Grip is what this part is for. It goes round the drive wheels of a 2 kg cleaning robot that runs on tiles, wood and short rugs, sometimes damp, and climbs 8 mm door sills.

The wheel's rim is 16 mm wide and 53.2 mm across at its middle, falling to 52.9 at both edges. Round the middle runs a bead, 3.3 mm wide at its foot, that rises to 55 mm diameter with sloping flanks. Twelve keys, evenly spaced, run across the rim to 0.5 mm from each edge. At the rim's middle they are 2 mm wide and rise to 54.8 mm; they taper to 1.7 mm wide and 54.5 mm at their ends.

The axle sits 30 mm above the floor. A fixed roof lies 32 mm above the axle; a gearbox stands 1.2 mm inboard of the rim, and a wall 2 mm outboard.

Each wheel carries up to 11 N and pushes with up to 13 N. It must go on by hand, without glue. Two per robot, 200,000 a year.

To push 13 N under 11 N of load, the tread needs a soft material with high friction that also bites edges. I take natural rubber, pressed and cured in a shut mould.

Friction alone won't give the full push: 13 N under 11 N asks for a coefficient of 1.2. Soft rubber gives roughly 0.8 to 1 on clean, dry tile or wood, so there the wheel slips at some 9 to 11 N, and sooner on a damp floor. The full 13 N needs an edge that the tread can hook on, such as a sill.

Once on the rim, the tyre is 60 mm outside, as the axle height asks, and as wide as the rim. Its free bore is 52 mm, so the rim stretches it by 1.2 mm, or 2.3 %: enough to sit tight, and little enough to roll on by hand.

Rubber keeps its volume, so the outside grows too. A tyre moulded at 60 mm would grow to √(60² − 52² + 53.2²) = 61 mm on the rim, and the axle would sit up to 0.5 mm too high. So I mould it at 59 mm; on the rim that gives √(59² − 52² + 53.2²) = 60 mm. The free rubber is 3.5 mm thick.

Inside, a groove takes the bead, so side loads can't push the tyre off. Twelve slots, 0.05 mm wider than the keys are at the rim's middle, carry the torque without glue.

Outside, 32 grooves, 2 mm wide and 1 mm deep, run straight across. They give the tread edges that catch on a sill. Where a groove lies over one of the slots, 1.1 mm of rubber is left between them. The outer corners are rounded to 0.8 mm.

The model, in build123d:

```python
"""Tyre. The wheel's axis is z, pointing outboard; the tyre's inboard edge lies at z = 19.5."""

from build123d import *

DRAFT = 0.5
R = 150
WHEEL_D, TYRE_W, HUB_D, TREADS, HUB_KEYS = 60, 16, 53, 32, 12
BEAD_W, BEAD_H, TYRE_STRETCH = 4, 1, 1.2
TYRE_D = WHEEL_D - 1  # as moulded; on the rim it grows to WHEEL_D
WHEEL_FROM = 19.5
ADD = Mode.ADD
CUT = Mode.SUBTRACT


def shape(*corners):
    """A polygon; a third number rounds that corner."""
    points = [c[:2] for c in corners]
    if sum(a[0] * b[1] - a[1] * b[0] for a, b in zip(points, points[1:] + points[:1])) < 0:
        points.reverse()
    with BuildSketch() as sketch:
        Polygon(*points, align=None)
        for x, y, radius in (c for c in corners if len(c) == 3):
            fillet(sketch.vertices().sort_by_distance((x, y, 0))[0], radius)
    return sketch.sketch


def level_edges(body, height):
    return body.edges().filter_by(lambda edge: all(abs((edge @ t).Z - height) < 0.001 for t in (0, 0.5, 1)))


def rooted(body, start, way, radius):
    """The body with a fillet round its root, as it stands on a face at that height."""
    ground = Solid.extrude(Face.make_rect(8 * R, 8 * R, Plane.XY.offset(start)), -way)
    standing = body.fuse(ground)
    return standing.fillet(radius, level_edges(standing, start).filter_by(lambda edge: edge.length < 7 * R)).cut(ground)


def prism(outline, start, end, draft=DRAFT, mode=ADD, on=Plane.XY, root=0, tip=0):
    """Extrudes an outline from one height to another; it narrows on the way by the draft. Its start blends into what it stands on by the radius root; tip rounds its end, or a pocket's floor."""
    way, bodies = Vector(0, 0, end - start), []
    for face in outline.faces():
        body = Solid.extrude(face.moved(Pos(0, 0, start)), way)
        if draft:
            walls = [f for f in body.faces() if abs(f.normal_at().Z) < 0.5]
            body = body.draft(walls, Plane((0, 0, start), z_dir=way), draft)
        if tip:
            body = body.fillet(tip, level_edges(body, end))
        if root:
            body = rooted(body, start, way, root)
        bodies.append(body.moved(on.location if isinstance(on, Plane) else on))
    add(bodies, mode=mode)


def turned(*corners, mode=ADD, at=((0, 0),)):
    """Revolves a profile of (radius, height) about upright axes."""
    body = Solid.revolve(Plane.XZ * shape(*corners).face(), 360, Axis.Z)
    add([body.moved(Pos(*place) * Rot(0, 0, 45)) for place in at], mode=mode)


def hub_keys(grow=0):
    with BuildSketch() as keys, PolarLocations(HUB_D / 2 - 0.3, HUB_KEYS):
        Rectangle(2.4 + grow, 2 + grow)
    return keys.sketch


RIM_MIDDLE = WHEEL_FROM + TYRE_W / 2


def bead(high=BEAD_H):
    """Section of the rib round the hub that keeps the tyre on sideways."""
    foot, top, flank = HUB_D / 2 - 1, HUB_D / 2 + high, 0.6
    return [(foot, RIM_MIDDLE - BEAD_W / 2), (top, RIM_MIDDLE - BEAD_W / 2 + flank), (top, RIM_MIDDLE + BEAD_W / 2 - flank), (foot, RIM_MIDDLE + BEAD_W / 2)]


with BuildSketch() as grooves, PolarLocations(TYRE_D / 2, TREADS, 180 / TREADS):
    Rectangle(2, 2)
with BuildPart() as tyre:
    bore = (HUB_D + 0.2 - TYRE_STRETCH) / 2
    turned((bore, WHEEL_FROM), (TYRE_D / 2, WHEEL_FROM, 0.8), (TYRE_D / 2, WHEEL_FROM + TYRE_W, 0.8), (bore, WHEEL_FROM + TYRE_W))
    turned(*bead(BEAD_H - TYRE_STRETCH / 2), mode=CUT)
    prism(grooves.sketch + hub_keys(0.05), WHEEL_FROM, WHEEL_FROM + TYRE_W, 0, CUT)

result = tyre.part
```
